This is the body of a reusable one-litre lab bottle, 100,000 a year. It holds media and light-sensitive reagents, must show the liquid and its level from 100 to 900 mL, and needs 100 mL of air above the litre. Clamps and carriers fix it at 101 ± 1 mm across and 225 ± 1 mm high; it should weigh under 750 g, drain by tipping and stand on a 10 degree slope.

Measured down from the rim, a GL45 cap (4 mm pitch, 45 mm nominal) covers 21.6 mm, and 24 mm must stay clear. The cap seals with a 20 degree cone, 29.5 to 31.2 mm across, wedged in a 30 ± 0.3 mm bore. A springy pouring ring of 37.7 mm bore snaps over the rim; its barb, 37.3 mm across with a 35 degree ramp, sits 2.6 mm down and its foot 3.5 mm down. Steam at 121 °C, cooling on a bench, ethanol and bleach are routine.

Clear contents, repeated steam and quick cooling point to borosilicate glass 3.3, blown in a split mould with a neck ring and plunger, then annealed. An amber stain outside stops the light and keeps the inside plain glass.

The wall is 4.1 mm; 6 mm would add about 140 g in the cylinder alone. A 35.5 degree cone drains at about 125 degrees of tilt and leaves about 116 mL above the litre, which stands at the small shoulder step. The raised base leaves a standing ring about 75 mm across.

The mouth is rounded at 1.5 mm so the cap's cone meets a smooth curve. Below the rim, a 38 mm bead stretches the ring by 0.15 mm a side, and a 35 degree underside leads to a 37.2 mm groove for the barb. The thread runs from 5 to 20 mm down, above a relief and a 48.5 mm collar. Enamel ticks every 50 mL are fired on, since ground lines would start cracks.

The part in CadQuery (millimetres):

```python
"""Bottle, upright on z = 0; the rim, from which the brief measures down, is at z = 225."""

from math import pi, radians, tan
import cadquery as cq

THREAD_D = 45
THREAD_ROOT_D = 42.3
BORE_D = 30
NECK_CLEAR = 24
BODY_D, HEIGHT = 101, 225
STAND_D = 76
SEAM_D, SEAM_Z, HEEL_Z = 96, 5, 16  # the heel draws in to the seam round the base
SHOULDER_Z, STEP_D, STEP_Z, STEP_H = 146, 90, 154, 3
CONE_ANGLE, NECK_D = 35.5, 43.4
COLLAR_D, COLLAR_H = 48.5, 4
WALL, FLOOR_Z, THROAT_Z, MOUTH_R = 4.1, 5.6, 193, 1.5  # inside
PUSH_UP_D, PUSH_UP = 56, 1.2  # hollow under the base
THREAD_Z0, THREAD_Z1 = 205, 220
BEAD_D, BEAD_H, BEAD_R, GROOVE_D, LEDGE_Z = 38, 2, 0.6, 37.2, 221.2  # seat of the pouring ring
RAMP = 35  # degrees from the axis, under the glass bead and on the ring's barb
MARKS_ML = range(100, 901, 50)
LONG_TICK = 43
SHORT_TICK = 21
TICK_W, LINE_W, ENAMEL_T = 0.9, 0.6, 0.1  # the enamel is drawn thicker than it fires
STOP_D = 34.6
BODY_R, ROOM_R, NECK_R, ROOT_R = BODY_D / 2, BODY_D / 2 - WALL, NECK_D / 2, THREAD_ROOT_D / 2
CONE_TOP_Z = STEP_Z + STEP_H + (STEP_D - NECK_D) / 2 / tan(radians(CONE_ANGLE))
COLLAR_Z = HEIGHT - NECK_CLEAR - COLLAR_H / 2
GROOVE_Z = HEIGHT - BEAD_H - (BEAD_D - GROOVE_D) / 2 / tan(radians(RAMP))
BOTTLE_OUTSIDE = [
    (0, PUSH_UP), (PUSH_UP_D / 2, PUSH_UP, 20), (STAND_D / 2 - 3, 0, 10), (STAND_D / 2 + 4, 0, 12),  # base
    (SEAM_D / 2, SEAM_Z, 1), (BODY_R, HEEL_Z, 45),  # heel
    (BODY_R, SHOULDER_Z, 22), (STEP_D / 2, STEP_Z, 1.5), (STEP_D / 2, STEP_Z + STEP_H, 3),  # shoulder and step
    (NECK_R, CONE_TOP_Z, 20),
    (NECK_R, COLLAR_Z - COLLAR_H / 2, 0.8), (COLLAR_D / 2, COLLAR_Z - COLLAR_H / 4, 1.2),  # collar
    (COLLAR_D / 2, COLLAR_Z + COLLAR_H / 4, 1.2), (ROOT_R, COLLAR_Z + COLLAR_H / 2, 1),
    (ROOT_R, THREAD_Z0 - 1, 1), (THREAD_D / 2, THREAD_Z0), (THREAD_D / 2, THREAD_Z1),  # relief and GL45 thread
    (ROOT_R, LEDGE_Z, 0.8), (GROOVE_D / 2, LEDGE_Z, 0.8), (GROOVE_D / 2, GROOVE_Z, 0.8),  # ledge and groove
    (BEAD_D / 2, HEIGHT - BEAD_H, BEAD_R), (BEAD_D / 2, HEIGHT, BEAD_R), (0, HEIGHT)]  # bead and rim
BOTTLE_INSIDE = [
    (0, FLOOR_Z), (ROOM_R, FLOOR_Z, 13), (ROOM_R, SHOULDER_Z - 1, 18),
    (STEP_D / 2 - WALL, STEP_Z - 1, 4), (STEP_D / 2 - WALL, STEP_Z + STEP_H - 1, 4), (BORE_D / 2, THROAT_Z, 20),
    (BORE_D / 2, HEIGHT, MOUTH_R), (STOP_D / 2, HEIGHT), (STOP_D / 2, HEIGHT + 1), (0, HEIGHT + 1)]  # rounded mouth


def half_section(corners):
    points = [corner[:2] for corner in corners]
    section = cq.Sketch().polygon(points + points[:1])
    for r, z, radius in (corner for corner in corners if len(corner) == 3):
        section.reset().vertices(cq.selectors.NearestToPointSelector((r, z, 0))).fillet(radius)
    return cq.Workplane("XZ").placeSketch(section.reset())


def level(ml):
    """Height at which this much liquid stands in the bottle."""
    room, datum = half_section(BOTTLE_INSIDE).revolve(360, (0, 0, 0), (0, 1, 0)), SHOULDER_Z / 2
    lower = cq.Workplane("XY").box(2 * BODY_D, 2 * BODY_D, datum, centered=(True, True, False))
    below = room.intersect(lower).val().Volume()
    return round(datum + (1000 * ml - below) / (pi * ROOM_R**2), 1)


TICKS = {LONG_TICK: [level(ml) for ml in MARKS_ML[::2]], SHORT_TICK: [level(ml) for ml in MARKS_ML[1::2]]}
SCALE_Z0, SCALE_Z1 = min(TICKS[LONG_TICK]), max(TICKS[LONG_TICK])

bottle = (
    half_section(BOTTLE_OUTSIDE).revolve(360, (0, 0, 0), (0, 1, 0))
    .cut(half_section(BOTTLE_INSIDE).revolve(360, (0, 0, 0), (0, 1, 0)))
)
for arc, heights in TICKS.items():
    ticks = (
        cq.Workplane("XZ")
        .pushPoints([(BODY_R, z) for z in heights])
        .rect(2 * ENAMEL_T, TICK_W)
        .revolve(arc, (0, 0, 0), (0, 1, 0))
        .rotate((0, 0, 0), (0, 0, 1), -arc / 2)
    )
    bottle = bottle.union(ticks)
line = (  # upright line
    cq.Workplane("XY", origin=(BODY_R, 0, (SCALE_Z0 + SCALE_Z1) / 2))
    .box(2 * ENAMEL_T, LINE_W, SCALE_Z1 - SCALE_Z0)
)

result = bottle.union(line)
```
